At the end of a robot's forearm, a short housing holds the reducer that rolls the wrist. Measure from the forearm tube's end face, toward the wrist.

- Forearm tube: 188 mm outside, six M8 threads on a 160 mm circle; its 140 mm spigot enters 5 mm.
- Reducer: body 140 mm, flange 175 mm and 14 mm thick. The flange seats at 46 mm, facing the wrist, with twelve M6 screws on a 158 mm circle.
- Lip seal 150 × 180 × 12, from 76 to 88 mm. It runs on the wrist's rotating flange.
- The wrist's casting turns from 99 mm onward.
- Tube, reducer and seal must share one axis.
- Peak roll torque 510 N m.
- A 6 mm gauge pin at the back marks zero.
- Die spray outside. 60 units a year.

Everything here is round and must be concentric, so I turn the piece from 6061-T6 tube and cut all its seats in one clamping.

It is 88 mm long and 188 mm outside, flush with the forearm. A 140 mm bore takes the reducer's body from one end and the tube's spigot from the other, so both centre on the same surface. It opens to 176 mm for the reducer's flange, then to 180 mm for the seal, which leaves 4 mm of wall there.

Both screw sets are driven from the wrist side. The twelve M6 threads lie in the flange seat. Six M8 holes pass between them, with heads sunk 26 mm, so the reducer can cover them; 20 mm of metal stays under each head. At peak torque each M8 joint has to hold 510 / 0.08 / 6 = 1.1 kN by friction, well within a tightened M8. The gauge pin gets a reamed seat, 6 mm deep.

CAD program (build123d, mm):

```python
"""Roll housing. The origin is the wrist's centre and z runs up the forearm: the tube's end face lies at z = 410, and the brief's distances run down from there."""

import math
from functools import cache
from typing import NamedTuple
from build123d import *

X, Y, Z = Vector(1, 0, 0), Vector(0, 1, 0), Vector(0, 0, 1)
DOWN = (Align.CENTER, Align.CENTER, Align.MAX)
PITCH = {3: 0.5, 4: 0.7, 5: 0.8, 6: 1, 8: 1.25, 10: 1.5, 12: 1.75, 16: 2, 20: 2.5, 24: 3}
CLEAR = {3: 3.4, 4: 4.5, 5: 5.5, 6: 6.6, 8: 9, 10: 11, 12: 13.5, 16: 17.5, 20: 22, 24: 25}
SINK = {4: 8, 5: 10, 6: 11, 8: 14, 10: 18, 12: 20, 16: 26}
KEY = {10: (3, 3, 1.8), 12: (4, 4, 2.5), 19: (6, 6, 3.5), 24: (8, 7, 4), 35: (10, 8, 5), **dict.fromkeys((20, 22, 25, 40), (5, 3, 1.9))}  # DIN 6885: wide, high, sunk; by shaft diameter, except that 20, 22, 25 and 40 share one low key; this piece has no keys
KEY_L = 14
LEAD = 0.5
DRILL_POINT = 0.3  # its length, in diameters
SLOT_RUN = 2  # a dowel's slot is so much longer than wide


def ring(d, count, start=0):
    return [polar(d / 2, start + 360 * k / count) for k in range(count)]


def polar(r, angle):
    return r * math.cos(math.radians(angle)), r * math.sin(math.radians(angle))


def under(z, x=0, y=0):
    return Plane((x, y, z), X, -Z)


class Holes(NamedTuple):
    """Like holes in a face whose normal points out of the metal; sink is a counterbore's diameter and depth."""
    face: Plane
    at: list
    d: float
    depth: float
    kind: str = "drill"
    through: bool = False
    sink: tuple = ()
    pitch: float = 0
    pointed: bool = False  # it ends in the drill's point
    angle: float = 0  # the way that a slot runs

    def seats(self, frame=Location(), rise=0):
        return [frame * self.face.location * Pos(x, y, rise) for x, y in self.at]

    def heads(self, frame):
        return self.seats(frame, -self.sink[1] if self.sink else 0)

    def tails(self, frame):
        return [at * Rot(180, 0, 0) for at in self.seats(frame, -self.depth)]

    def threads(self):
        return [thread(False, self.d, self.pitch, *(self.face.from_local_coords((x, y, z)) for z in (0, -self.depth))) for x, y in self.at]


class Turned(NamedTuple):
    """A round piece that starts at z; outside and inside are runs (diameter, up to z), grooves are (diameter, from z, width)."""
    start: float
    outside: list
    inside: list = []
    grooves: list = []
    recesses: list = []


class Wave(NamedTuple):
    """A hollow strain wave unit; z runs from the back of its flange toward the output."""
    flange: float
    thick: float
    circle: float
    screw: int
    body: float
    depth: float
    out_z: float
    output: float
    out_circle: float
    out_screw: int
    bore: float
    in_z: float
    input: float
    in_circle: float
    in_screw: int


def thread(male, d, pitch, start, end):
    return {"male": male, "d": d, "pitch": pitch, "from": list(start), "to": list(end)}


def tapped(face, at, d, depth, through=False, sink=(), pitch=0):
    return Holes(face, at, d, depth, "tap", through, sink, pitch or PITCH[d])


def clear(face, at, d, depth, sunk=0):
    return Holes(face, at, CLEAR[d], depth, "drill", True, (SINK[d], sunk) if sunk else ())


def reamed(face, at, d, depth, through=False, pointed=False):
    return Holes(face, at, d, depth, "ream", through, pointed=pointed)


def zero_seat(at, way):
    """At its zero, a joint's two seats lie side by side across the seam and take the two pins of the setting gauge."""
    return reamed(Plane(at, z_dir=way), MIDDLE, *ZERO_PIN, pointed=True)


MIDDLE = [(0, 0)]
ZERO_PIN = (6, 6)  # diameter and depth
ROLL_GEAR = Wave(175, 14, 158, 6, 140, 40, 30, 118, 80, 8, 46, -48, 64, 55, 4)
FOREARM = 1220
FOREARM_END = -410
EXTENSION_TOP = FOREARM + FOREARM_END
EXTENSION_L = 400
WRIST_TOP = EXTENSION_TOP - EXTENSION_L
ROLL_SEAT = 364
ROLL_SEAM = 322
WRIST_D = 188
EXTENSION_TAPS = tapped(under(WRIST_TOP), ring(160, 6, 15), 8, 18)
ROLL_SEAL = (150, 180, 12)
ROLL_HOUSING = Turned(ROLL_SEAM, [(WRIST_D, WRIST_TOP)], [(ROLL_SEAL[1], ROLL_SEAM + ROLL_SEAL[2]), (ROLL_GEAR.flange + 1, ROLL_SEAT), (ROLL_GEAR.body, WRIST_TOP)])
ROLL_HOLES = tapped(under(ROLL_SEAT), ring(ROLL_GEAR.circle, 12), ROLL_GEAR.screw, 14)
ROLL_HOUSING_HOLES = [ROLL_HOLES, clear(under(ROLL_SEAT), EXTENSION_TAPS.at, 8, WRIST_TOP - ROLL_SEAT, 26)]
ROLL_ZERO = zero_seat((0, WRIST_D / 2, ROLL_SEAT + 24), Y)


def outline(points):
    """A sketch through corners (x, y) or (x, y, radius)."""
    with BuildSketch() as sketch:
        with BuildLine():
            Polyline(*[p[:2] for p in points], close=True)
        make_face()
        for x, y, radius in (p for p in points if len(p) > 2):
            fillet(sketch.vertices().sort_by_distance((x, y, 0))[0], radius)
    return sketch.sketch


def spun(points, at=Plane.XY):
    """A solid of revolution about the plane's normal, through corners (r, z) or (r, z, radius)."""
    with BuildPart() as part:
        with BuildSketch(Plane(at.origin, at.x_dir, -at.y_dir)):
            add(outline(points))
        revolve(axis=Axis(at.origin, at.z_dir))
    return part.part


def slot_outlines(slots):
    with BuildSketch() as slot:
        SlotCenterToCenter(SLOT_RUN, slots.d, rotation=slots.angle)
    return [at * slot.face() for at in slots.seats()]


def drill(*sets):
    for holes in sets:
        if holes.kind == "slot":
            extrude(slot_outlines(holes), holes.depth, dir=-holes.face.z_dir, mode=Mode.SUBTRACT)
            continue
        with Locations(*holes.seats()):
            Cylinder(holes.d / 2, holes.depth, align=DOWN, mode=Mode.SUBTRACT)
            if holes.sink:
                Cylinder(holes.sink[0] / 2, holes.sink[1], align=DOWN, mode=Mode.SUBTRACT)
        if holes.pointed:
            d, floor = holes.d, -holes.depth
            add([spun([(0, 0), (0, floor - DRILL_POINT * d), (d / 2, floor), (d / 2, 0)], Plane(at)) for at in holes.seats()], mode=Mode.SUBTRACT)


def contour(start, runs, side):
    """Corners (r, z) of a turned outside (side 1) or bore (side -1), with a lead-in on each edge that stands out."""
    points, beyond = [], -side * math.inf
    for k, (d, end) in enumerate(runs):
        steps = [side * (d - (runs[j][0] if 0 <= j < len(runs) else beyond)) for j in (k - 1, k + 1)]
        first, last = (min(LEAD, step / 8) if step > 0 and d else 0 for step in steps)
        points += [(d / 2 - side * first, start), (d / 2, start + first), (d / 2, end - last), (d / 2 - side * last, end)]
        start = end
    return list(dict.fromkeys(points))


def turned(piece, *holes, keys=()):
    """A turned piece with its grooves, holes and keyseats (diameter, z of the middle)."""
    inside = contour(piece.start, piece.inside or [(0, piece.outside[-1][1])], -1)
    with BuildPart() as part:
        with BuildSketch(Plane.XZ):
            add(outline(contour(piece.start, piece.outside, 1) + inside[::-1]))
            for grooves, side in ((piece.grooves, Align.MIN), (piece.recesses, Align.MAX)):
                for d, z, width in grooves:
                    with Locations((d / 2, z)):
                        Rectangle(3, width, align=(side, Align.MIN), mode=Mode.SUBTRACT)
        revolve(axis=Axis.Z)
        drill(*holes)
        keyseats(keys)
    return part.part


def key_floor(d, z):
    return Plane((d / 2 - KEY[d][2], 0, z), Z, X)


def keyseats(keys):
    for d, z in keys:
        add(key_floor(d, z) * make_key(d), mode=Mode.SUBTRACT)


@cache
def make_key(d):
    with BuildPart() as key:
        with BuildSketch():
            SlotOverall(KEY_L, KEY[d][0])
        extrude(amount=KEY[d][1])
    return key.part


def frame(origin, x, z):
    return Plane(origin, x, z).location


result = turned(ROLL_HOUSING, *ROLL_HOUSING_HOLES, ROLL_ZERO)
```
